A drone carries its water hose slung beneath the landing gear. A cross member has to take that weight into the gear's two side rails.

Datum: midway between the rails, at the height of their axes.
- The rails are parallel round tubes, 30 mm across, with axes at x ±108. They are part of a welded aluminium frame that is powder coated in one piece.
- Two 3 mm eye plates are welded on at x ±60. Their upper edges are cut to a 15.05 mm radius.
- The hanging hose weighs 15 kg and is shared by both eyes. Wind makes it swing and snatch.
- Dirty water runs over everything.
- 200 a year, at low cost.

The eyes' curved edges call for a 30 mm tube, the same diameter as the rails. A 1 mm wall is enough. Each eye brings 74 N at 48 mm from a rail, so bending is 3.5 N m and the stress 3530 / 639 = 5.5 MPa. Even a tenfold snatch would stay below the strength of 6061 softened by welding.

6061-T6 welds to the aluminium frame without a change of filler. The tube is sawn and both ends are coped to 15.05 mm radius, so they wrap the rails and give a long weld with little gap. The tips stop 5 mm short of the rail's axis.

Welding shuts the tube at both ends. Hot air would blow through the last of the weld, and rinse water from coating would stay inside. A 3 mm hole in the underside, 40 mm from the middle, vents and drains it.

The model, in OpenSCAD:

```openscad
// Hose bar, along x from the middle between the rails. Here y is up and the rails run along z, so the underside faces -y.

$fn = 96;
eps = 0.01;

GEAR_D = 30;
GEAR_WALL = 1;
RAIL_X = 108;
VENT_D = 3;  // a tube that is welded shut at both ends vents and drains by a hole in its underside
VENT_X = 40;

COPE_END = 5;  // a coped tube stops this far short of the axis that it meets
RAIL_VENT = 90;
half = RAIL_X;

module ring(outer, bore, length) {
    linear_extrude(length)
        difference() {
            circle(d = outer);
            circle(d = bore);
        }
}

module tube() {
    difference() {
        translate([COPE_END - half, 0, 0])
            rotate([0, 90, 0])
                ring(GEAR_D, GEAR_D - 2 * GEAR_WALL, 2 * (half - COPE_END));

        for (x = [-half, half])
            translate([x, 0, 0])
                cylinder(r = GEAR_D / 2 + 0.05, h = 3 * GEAR_D, center = true);

        translate([VENT_X, 0, 0])
            rotate([RAIL_VENT, 0, 0])
                cylinder(d = VENT_D, h = GEAR_D);
    }
}

tube();
```
